Each coater has two windows, so we need 40 of these a year: the round metal body that seals a glass pane into a port in the chamber's aluminium wall.

Zero is the wall's face on the port's axis, z outward.
- Port: bore 35 mm, in a flat recess 48.3 mm across and 0.85 mm deep. An O-ring 39 x 2 seals on the recess's floor, where the body must seat metal to metal.
- Pane: 38 x 3 mm, on an O-ring 32 x 2.5. The glass's faces may touch only rubber and PTFE.
- Over the pane: a PTFE washer, 0.5 mm thick, then a retainer. This seats on the body at z = 8 and reaches 0.7 mm into it with a nose of 38.2 mm. It has four M2 screws on a 43 mm circle.
- A split ring with six M6 screws presses on the retainer. None of that force may reach the glass.

Load is 1 bar from outside; inside is 1e-3 Pa, with bakes at up to 80 °C.

Everything here follows from stacking the pane without metal touching its faces. The body is turned from 304L stainless, which is hard enough for sealing faces and clean in vacuum when bare. It is 48.2 mm across, a slip fit in the port.

- **Pane's height:** down from the retainer's seat come 0.7 mm of nose, 0.5 of PTFE and 3 of glass, so the pane's inner face lies at z = 3.8.
- **Pane's seal:** the groove's floor is at z = 1.9. The 2.5 mm cord is squeezed to 1.9, or 24 %. The lip inside the groove ends at 3.3, 0.5 mm short of the glass.
- **Pocket:** 38.3 mm. The solid rim round it carries the split ring's force straight to the port's floor.
- **Port's seal:** a groove 1.5 mm deep squeezes the 2 mm cord by 25 %. Its inner wall is 40 mm across, so the 39 mm ring is stretched and stays in while the window is fitted.

The clear bore is 30 mm.

CAD program (build123d, mm):

```python
"""Viewport flange."""

from functools import cache
from build123d import *

PITCH = {2: 0.4, 3: 0.5, 4: 0.7, 5: 0.8, 6: 1, 8: 1.25}
CORE = {2: 1.6, 3: 2.5, 4: 3.3, 5: 4.2, 6: 5, 8: 6.8}
TAP_RUN_OUT = 3
EDGE = 0.3
CF_RECESS = 48.3
SLIP_FIT = 0.1
INSERT_BACK = 9.5
INSERT_D = CF_RECESS - SLIP_FIT
PORT_FLOOR = 0.85  # depth of the port's recess, on whose floor the body seats
PORT_RING_FITTED = (40, 2)
PORT_GROOVE = (2.7, 1.5)
VIEW_D = 30
PANE_D, PANE_T, PANE_PLAY, PANE_GAP, CUSHION_T = 38, 3, 0.3, 0.5, 0.5  # the glass touches only rubber and PTFE
PANE_RING, PANE_RING_H = (32, 2.5), 1.9  # bore and cord; its height when squeezed
BEZEL_T = 1.5
BEZEL_NOSE = 0.7
BEZEL_PCD = 43
BEZEL_TAP = 4.3
VIEW_BACK = INSERT_BACK - BEZEL_T
PANE_AT = VIEW_BACK - BEZEL_NOSE - CUSHION_T - PANE_T
PANE_LAND, PANE_GROOVE = PANE_AT - PANE_GAP, ((PANE_D + PANE_PLAY - PANE_RING[0]) / 2, PANE_RING_H - PANE_GAP)
DOWN = (Align.CENTER, Align.CENTER, Align.MAX)
FLIP = Rot(180, 0, 0)


def circle_of(diameter, count, start=0):
    return [Rot(0, 0, start + k * 360 / count) * Pos(diameter / 2, 0, 0) for k in range(count)]


BEZEL_HOLES = circle_of(BEZEL_PCD, 4, 45)


def section(*corners):
    """Half section of a round piece, from its corners as (diameter, z)."""
    with BuildSketch(Plane.XZ) as half:
        with BuildLine():
            Polyline(*[(d / 2, z) for d, z in corners], close=True)
        make_face()
    return half.sketch


def rims(piece, diameter):
    """The round edges of that diameter, from the lowest up."""
    return piece.edges().filter_by(GeomType.CIRCLE).filter_by(lambda e: abs(2 * e.radius - diameter) < 0.001).sort_by(Axis.Z)


@cache
def tapped(d, depth):
    """A blind tapped hole down from z = 0."""
    floor = -depth - TAP_RUN_OUT * PITCH[d]
    with BuildPart() as hole:
        revolve(section((0, 0), (d, 0), (d, -depth), (CORE[d], -depth), (CORE[d], floor), (0, floor - 0.3 * CORE[d])), Axis.Z)
    return hole.part


@cache
def face_groove(ring, groove):
    """An O-ring's groove, down from z = 0. The ring lies against its inner wall, on the side of the vacuum."""
    bore, (width, depth) = ring[0], groove
    with BuildPart() as room:
        revolve(section((bore, 0), (bore + 2 * width, 0), (bore + 2 * width, -depth), (bore, -depth)), Axis.Z)
    return room.part


def port_insert(back=INSERT_BACK):
    """The solid insert of a rotatable flange. Its flat face seats on a port's floor, and carries the O-ring."""
    with BuildPart() as insert:
        with Locations(Pos(0, 0, -PORT_FLOOR) * FLIP):
            Cylinder(INSERT_D / 2, back + PORT_FLOOR, align=DOWN)
            add(face_groove(PORT_RING_FITTED, PORT_GROOVE), mode=Mode.SUBTRACT)
        chamfer(rims(insert, INSERT_D), EDGE)
    return insert.part


def socket_flange(blank, bore, socket, floor):
    """An insert, bored, with a socket in its back for the pane."""
    back = blank.bounding_box().max.Z
    with BuildPart() as flange:
        add(blank)
        with Locations((0, 0, back)):
            CounterBoreHole(bore / 2, socket / 2, back - floor)
        chamfer(rims(flange, socket)[-1], EDGE)
    return flange.part


@cache
def make_viewport_flange():
    with BuildPart() as flange:
        add(socket_flange(port_insert(VIEW_BACK), VIEW_D, PANE_D + PANE_PLAY, PANE_LAND))
        with Locations((0, 0, PANE_LAND)):
            add(face_groove(PANE_RING, PANE_GROOVE), mode=Mode.SUBTRACT)
        with Locations((0, 0, VIEW_BACK)), Locations(*BEZEL_HOLES):
            add(tapped(2, BEZEL_TAP), mode=Mode.SUBTRACT)
    return flange.part


result = make_viewport_flange()
```
